Base piece of a racing quadcopter. Millimetres from rotor centre: x aft, y right, z up from floor.

- Grommets at (±31.8, ±31.8): groove 11.5x3.8 from z 15.4, flanges 14.4.
- Board 32x22x0.8: centre x 1, underside z 17.4, 1 mm tape below; USB socket 7.5 wide at tail, y −5.1.
- Battery 34x18x10: centre x 1.6, top z 14.3, two pads 4x13x1 at x −11, 12; strap 13x1.5 at x −0.5.
- Canopy: underside z 19.2, seats 3.6x0.8 and 1.4 screws at (−5.5, ±15.2).
- Camera pod: rear x −19, pocket 18.4 wide, roof z 20.3, 1.4 screws from below at (−17.2, ±11.8).
- Camera back x −22.5, pressed forward by 1.4 mm foam; antenna stem 2.2 at x −24.4, closed from behind at z 20.5–22.
- Tail leads, pull-safe: 1.0 at y 0.4, 2; 1.7 at y 4.2, 7.
- Landing: 4.5 N up per ring; 300 yearly.

So many seats in one piece, 300 times a year, suit sintered PA12: no mould, and slots and overhangs are free. The four 1.05 mm pilots are drilled afterwards, as the screws need a true size.

Each arm is 4.4 × 3.8 mm and chamfered. At its root, 23.3 mm from the grommet's axis, 4.5 N gives 12 MPa, about a quarter of the material's strength. The arms run at 54° to x, so they reach the body's solid ends and not the tray's thin rails.

The board lies in a tray 0.2 mm larger all round. Keels under the rails make them 6.4 mm deep and guide the battery. A stop 1.8 mm thick meets its front. The strap threads through two 2.2 mm slots and over a bar sunk to leave it 0.3 mm under the board.

In front, an 18 mm tongue backs the foam and carries the pod's roof, and a finger closes behind the stem with 0.1 mm play. The tail comb's slots are 0.1 mm narrower than the leads. That pinch alone does not make them pull-safe: sintering is true to about ±0.2 mm, so a slot can come out 0.1 mm wider than its lead and hold nothing. So once soldered, all four leads are glued into their slots with neutral-cure silicone adhesive, all round and along the comb's full 1.3 mm. It sticks to the thick leads' silicone jackets, fills such a gap and spares the copper, which the acetic kind corrodes. At 1 MPa, a low figure for it, a 1.7 mm lead holds π × 1.7 × 1.3 × 1 = 7 N and a 1.0 mm lead 4 N; the whole quadcopter weighs 0.6 N. To change the board, the adhesive is cut away.

The model, in CadQuery:

```python
"""Frame."""

import math
import cadquery as cq

DIAGONAL = 90
AXIS = DIAGONAL / 2 * math.cos(math.radians(45))
ROTORS = {  # side in x, side in y, hand (1 anticlockwise from above), blade angle
    "front left": (-1, -1, -1, 49),
    "front right": (-1, 1, 1, 132),
    "rear right": (1, 1, -1, 45),
    "rear left": (1, -1, 1, 129),
}
FRAME_Z, FRAME_H = 15.4, 3.8
FRAME_TOP = FRAME_Z + FRAME_H
RING_D, RING_BORE, RING_BEVEL, RING_UNDERCUT = 19, 11.5, 2, 1.2
ARM_W, ARM_BEVEL, ARM_ANGLE, ARM_L = 4.4, 0.8, 54, 27
BODY_NOSE, BODY_TAIL, BODY_W, BODY_BEVEL = -19, 17, 26, 0.6
BOSS_AT, BOSS_D = (15.4, 11.6), 5.4
KEEL_Z, KEEL_END = 12.8, 11
KEEL_NOSE, KEEL_RAMP, BELLY_Z = -14.8, 2, 14.6
TRAY_Z, TRAY_RIB, TAIL_RIB, TAIL_BAR = 16.4, 1.2, 2.4, 1.8
STOP_T, STOP_W, STOP_Z = 1.8, 17.2, 7
COMB_TOP, COMB_WALL, COMB_PINCH = 20, 1, 0.1
FINGER_W, FINGER_ROOT = 2.4, 1.2
POST_D, SPIGOT_D, SPIGOT_H = 4.6, 3.2, 0.8
PLAY, LEAD_IN = 0.2, 0.3
GROMMET_D = 14.4
PILOT_D = 1.05
WING_SCREW = (-5.5, 15.2)
POD_SCREW = (-17.2, 11.8)
CANOPY_TAIL = 17.3
LENS_Z = 13.4
POD_W = 20.6
POD_H = 16
POD_WALL = 1.1
SADDLE_Z, SADDLE_PLAY = 22, 0.1
STEM_X, STEM_D = -24.4, 2.2  # RG405
CAMERA_T = 0.8
SENDER_FRONT = STEM_X + STEM_D / 2
SENDER_BACK = SENDER_FRONT + CAMERA_T
CAMERA_PAD_T = 2
PAD_SQUEEZE = 0.6
TONGUE_X = SENDER_BACK + CAMERA_PAD_T - PAD_SQUEEZE
BOARD_X, BOARD_L, BOARD_W, BOARD_T, BOARD_ROUND = 1, 32, 22, 0.8, 1.5
TAPE_T = 1
TAPE_ROUND = 1
BOARD_Z = TRAY_Z + TAPE_T
BOARD_TOP = BOARD_Z + BOARD_T
USB_AT = (14.2, -5.1)
USB_W = 7.5
PLUG_PADS = (4.2, 7)
BUZZER_PADS = (0.4, 2)
BATTERY_X = 1.6
BATTERY = (34, 18, 10)
BATTERY_ROUND = 2
BATTERY_NOSE = BATTERY_X - BATTERY[0] / 2
GRIP_PAD = (4, 13)
GRIP_PAD_X = (-11, 12)
GRIP_PAD_SUNK = 0.6
STRAP_X, STRAP_W, STRAP_T = -0.5, 13, 1.5
STRAP_PLAY = 0.3
BAR_TOP = BOARD_Z - STRAP_T - STRAP_PLAY
BUZZER_LEAD_D = 1
PLUG_LEAD_D = 1.7  # 22 AWG silicone wire, the thickest that RCY contacts take


def both_sides(point):
    return [(point[0], side * point[1]) for side in (-1, 1)]


def arm_heading(sx, sy):
    """The direction from a motor along its arm, in degrees."""
    return math.degrees(math.atan2(-sy * math.sin(math.radians(ARM_ANGLE)), -sx * math.cos(math.radians(ARM_ANGLE))))


inner, outer = RING_BORE / 2, RING_D / 2
arm = (
    cq.Workplane("YZ", origin=(GROMMET_D / 2, 0, FRAME_Z + FRAME_H / 2))
    .rect(ARM_W, FRAME_H)
    .extrude(ARM_L - GROMMET_D / 2)
    .edges("|X")
    .chamfer(ARM_BEVEL)
)
ring = (
    cq.Workplane("XZ")
    .polyline([
        (inner + LEAD_IN, FRAME_Z), (outer - RING_UNDERCUT, FRAME_Z), (outer, FRAME_Z + RING_UNDERCUT),
        (outer, FRAME_TOP - RING_BEVEL), (outer - RING_BEVEL, FRAME_TOP), (inner + LEAD_IN, FRAME_TOP),
        (inner, FRAME_TOP - LEAD_IN), (inner, FRAME_Z + LEAD_IN),
    ])
    .close()
    .revolve(360, (0, 0, 0), (0, 1, 0))
    .union(arm)
)
tail, roof = BODY_TAIL + TAIL_BAR, LENS_Z + POD_H / 2 - POD_WALL

# Keel under each rail: it stiffens the open tray and flanks the pack
keel_ends = (
    cq.Workplane("XZ")
    .polyline([(KEEL_NOSE, KEEL_Z), (KEEL_NOSE + KEEL_RAMP, KEEL_Z), (KEEL_NOSE, BELLY_Z)])
    .close()
    .polyline([(KEEL_END, KEEL_Z), (tail, KEEL_Z), (tail, BELLY_Z)])
    .close()
    .extrude(-BODY_W)
)
keel = (
    cq.Workplane("XY", origin=(KEEL_NOSE, BATTERY[1] / 2 + PLAY, KEEL_Z))
    .box(tail - KEEL_NOSE, (BODY_W - BATTERY[1]) / 2 - PLAY, FRAME_Z - KEEL_Z, centered=False)
    .edges("|X and <Z")
    .chamfer(LEAD_IN)
    .cut(keel_ends)
)

# Body
frame = (
    cq.Workplane("XY", origin=(BODY_NOSE, 0, FRAME_Z))
    .box(BODY_TAIL - BODY_NOSE, BODY_W, FRAME_H, centered=(False, True, False))
    .edges("|X and >Z")
    .chamfer(BODY_BEVEL)
)

# Bar that ties the rear arms together, low enough for the USB socket, and the belly under the tray
tail_bar = cq.Workplane("XY", origin=(BODY_TAIL, 0, FRAME_Z)).box(
    TAIL_BAR, BODY_W, BOARD_TOP - PLAY - FRAME_Z, centered=(False, True, False)
)
frame = frame.union(tail_bar)
for nose, width in ((KEEL_NOSE, BODY_W), (BATTERY_NOSE, STOP_W)):
    belly = cq.Workplane("XY", origin=(nose, 0, BELLY_Z)).box(
        tail - nose, width, FRAME_Z - BELLY_Z, centered=(False, True, False)
    )
    frame = frame.union(belly)
frame = frame.union(keel).union(keel.mirror("XZ"))

# Stop that takes most of the pack's front face in a crash
stop = (
    cq.Workplane("XY", origin=(BATTERY_NOSE - STOP_T, 0, STOP_Z))
    .box(STOP_T, STOP_W, FRAME_Z - STOP_Z, centered=(False, True, False))
    .edges("|X and <Z")
    .fillet(BATTERY_ROUND)
)
frame = frame.union(stop)

# Arms and rings, with a round boss at the root of each rear arm
for sx, sy, *_ in ROTORS.values():
    frame = frame.union(
        ring.rotate((0, 0, 0), (0, 0, 1), arm_heading(sx, sy)).translate((sx * AXIS, sy * AXIS, 0))
    )
bosses = (
    cq.Workplane("XY", origin=(0, 0, BELLY_Z))
    .pushPoints(both_sides(BOSS_AT))
    .circle(BOSS_D / 2)
    .extrude(FRAME_TOP - BELLY_Z)
)
frame = frame.union(bosses)

# Screw posts under the wings, with spigots that locate the canopy
posts = (
    cq.Workplane("XY", origin=(WING_SCREW[0], 0, FRAME_Z))
    .slot2D(2 * WING_SCREW[1] + POST_D, POST_D, 90)
    .extrude(FRAME_H)
)
spigots = (
    cq.Workplane("XY", origin=(0, 0, FRAME_TOP))
    .pushPoints(both_sides(WING_SCREW))
    .circle(SPIGOT_D / 2)
    .extrude(SPIGOT_H)
)
frame = frame.union(posts).union(spigots).faces(">Z").edges().chamfer(LEAD_IN)

# Tongue that carries the pod's roof in a knock and presses the camera in through foam pads
tongue = (
    cq.Workplane("XY", origin=(TONGUE_X, 0, FRAME_Z))
    .box(BODY_NOSE - TONGUE_X, POD_W - 2 * (POD_WALL + PLAY), roof - PLAY - FRAME_Z, centered=(False, True, False))
    .edges("|Z and <X")
    .chamfer(2 * LEAD_IN)
)
frame = frame.union(tongue)

# Finger that reaches over the transmitter and shuts the pod's saddle behind the antenna's stem
tip = SENDER_FRONT + SADDLE_PLAY
finger = (
    cq.Workplane("XZ")
    .polyline([
        (BODY_NOSE, FRAME_TOP), (BODY_NOSE, SADDLE_Z), (tip, SADDLE_Z), (tip, roof + PLAY),
        (TONGUE_X - FINGER_ROOT, roof + PLAY), (TONGUE_X, FRAME_TOP),
    ])
    .close()
    .extrude(FINGER_W / 2, both=True)
)
frame = frame.union(finger)

# Tray for the flight board, with a lead-in; low ribs back the board under the USB socket and on both sides of the strap
board = cq.Sketch().rect(BOARD_L + 2 * PLAY, BOARD_W + 2 * PLAY).vertices().fillet(BOARD_ROUND).reset()
tray = cq.Workplane("XY", origin=(BOARD_X, 0, BOARD_Z - PLAY)).placeSketch(board).extrude(FRAME_H)
lead_in = cq.Workplane("XY", origin=(BOARD_X, 0, FRAME_TOP - LEAD_IN)).placeSketch(board).extrude(LEAD_IN, taper=-45)
usb_way = (
    cq.Workplane("XY", origin=(BODY_TAIL, 0, BOARD_TOP - PLAY))
    .rect(2 * TAIL_RIB, 2 * (USB_W / 2 - USB_AT[1] + 3 * PLAY))
    .extrude(FRAME_H)
)
strap_ribs = (
    cq.Workplane("XY", origin=(STRAP_X, 0, TRAY_Z))
    .rect(STRAP_W + 2 * (STRAP_PLAY + TRAY_RIB), BODY_W)
    .extrude(FRAME_H)
)
tray_floor = (
    cq.Workplane("XY", origin=(BOARD_X - TAIL_RIB / 2, 0, TRAY_Z))
    .rect(BOARD_L + 2 * PLAY - TAIL_RIB, BOARD_W + 2 * PLAY)
    .extrude(FRAME_H)
    .edges("|Z")
    .fillet(BOARD_ROUND)
    .cut(strap_ribs)
)
frame = frame.cut(tray).cut(lead_in).cut(usb_way).cut(tray_floor)

# Comb for the four tail leads: glued into it, they keep a pull off their solder pads
left, right = BUZZER_PADS[0] - BUZZER_LEAD_D / 2 - COMB_WALL, PLUG_PADS[1] + PLUG_LEAD_D / 2 + COMB_WALL
comb_x = CANOPY_TAIL + PLAY
comb = cq.Workplane("XY", origin=(comb_x, left, BOARD_Z)).box(
    tail - comb_x, right - left, COMB_TOP - BOARD_Z, centered=False
)
for lanes, lead in ((BUZZER_PADS, BUZZER_LEAD_D), (PLUG_PADS, PLUG_LEAD_D)):
    slots = (
        cq.Workplane("YZ", origin=(comb_x, 0, 0))
        .pushPoints([(y, COMB_TOP) for y in lanes])
        .slot2D(2 * (COMB_TOP - BOARD_TOP), lead - COMB_PINCH, 90)
        .extrude(tail - comb_x)
    )
    comb = comb.cut(slots)
frame = frame.union(comb)

# Way for the strap, which threads in with the board in place: up one slot, over a sunk bar and down the other
strap_bar = (
    cq.Workplane("YZ", origin=(STRAP_X, 0, (BELLY_Z + BAR_TOP) / 2))
    .rect(BATTERY[1], BAR_TOP - BELLY_Z)
    .extrude(STRAP_W / 2 + STRAP_PLAY, both=True)
    .edges("|X")
    .fillet(2 * PLAY)
)
strap_way = (
    cq.Workplane("XY", origin=(STRAP_X, 0, KEEL_Z))
    .box(STRAP_W + 2 * STRAP_PLAY, BOARD_W + 2 * PLAY, BOARD_Z - KEEL_Z, centered=(True, True, False))
    .cut(strap_bar)
)
frame = frame.cut(strap_way)

# Seats of the pack's rubber pads, and the screws' pilots
seats = (
    cq.Workplane("XY", origin=(0, 0, BELLY_Z))
    .pushPoints([(x, 0) for x in GRIP_PAD_X])
    .rect(GRIP_PAD[0] + 2 * PLAY, GRIP_PAD[1] + 2 * PLAY)
    .extrude(GRIP_PAD_SUNK)
    .edges("|Z")
    .fillet(TAPE_ROUND)
)
pilots = (
    cq.Workplane("XY", origin=(0, 0, FRAME_Z))
    .pushPoints(both_sides(WING_SCREW) + both_sides(POD_SCREW))
    .circle(PILOT_D / 2)
    .extrude(FRAME_H + SPIGOT_H)
)
frame = frame.cut(seats).cut(pilots)

result = frame
```
